A moulded slider runs up and down behind the sheet-steel cover of a breaker operator. This small piece keeps the slider's left edge against the cover and guides it sideways.

Datum: the stud's axis, on the cover's rear face. The cover is 1.5 mm thick and offers a 3.1 mm hole. The slider's edge is 2.8 mm thick, runners included, and passes 4.25 mm from the axis. It needs 0.2 mm of play in front and behind. From 7 mm off the axis, a skirt on the slider stands up rearward, and nothing may touch it.

A hand may press the knob's tip with 100 N. This tips the slider and pulls its edge rearward with about 50 N at the stud.

The stud stays in for life, and little may stand proud at the front. Indoors, dry, no lubricant. Two per bucket, 4,000 a year.

The stud is a shouldered rivet: a collar for the slider's edge to run along, a head behind that edge, and a 3 mm shank staked through the cover. Staking suits a piece that never comes out, and leaves only 0.6 mm proud at the front. C10C is soft enough to stake. The stud is turned from bar and zinc plated.

The collar is 3.2 mm long, the slider's 2.8 mm plus 0.2 mm of play on each side. At 8 mm across it leaves 0.25 mm beside the edge, and it gives the stud a broad seat on the sheet.

The head is 12 mm across and 1.5 mm thick. It laps the edge by 1.75 mm and stays 1 mm clear of the skirt.

The edge pulls about 5 mm off the axis and so prises the stud over the collar's far rim. The shank then carries 50 x 9 / 4 = 112 N, or 16 MPa on 7.1 mm², which is very little for steel.

CAD program (CadQuery, mm):

```python
"""Guide stud. Its head keeps the slider's left edge against the cover; as staked."""

import cadquery as cq

LIGHT_T = 1.5
M3 = 3
EDGE_BREAK = 0.2
SLIDER_PLAY = 0.2
SLIDER_Y = LIGHT_T + SLIDER_PLAY  # the runners' faces
SLIDER_WALL = 2.5
RUNNER_H = 0.3
SLIDER_FACE = SLIDER_Y + RUNNER_H
SLIDER_BACK = SLIDER_FACE + SLIDER_WALL
COLLAR_D, COLLAR_L = 8, SLIDER_BACK + SLIDER_PLAY - LIGHT_T
STUD_HEAD = (12, 1.5)
STUD_SET = (4.2, 0.6)

end = STUD_SET
shoulder = (COLLAR_D, COLLAR_L)
head = STUD_HEAD

rivet = (
    cq.Workplane("XY", origin=(0, 0, -LIGHT_T - end[1]))
    .circle(end[0] / 2).extrude(end[1])
    .faces(">Z").workplane().circle(M3 / 2).extrude(LIGHT_T)
    .faces(">Z").workplane().circle(shoulder[0] / 2).extrude(shoulder[1])
    .faces(">Z").workplane().circle(head[0] / 2).extrude(head[1])
)
rivet = rivet.faces("<Z").edges().chamfer(EDGE_BREAK)
rivet = rivet.edges("%CIRCLE").edges(cq.selectors.RadiusNthSelector(-1)).edges("<Z").chamfer(EDGE_BREAK)

result = rivet
```
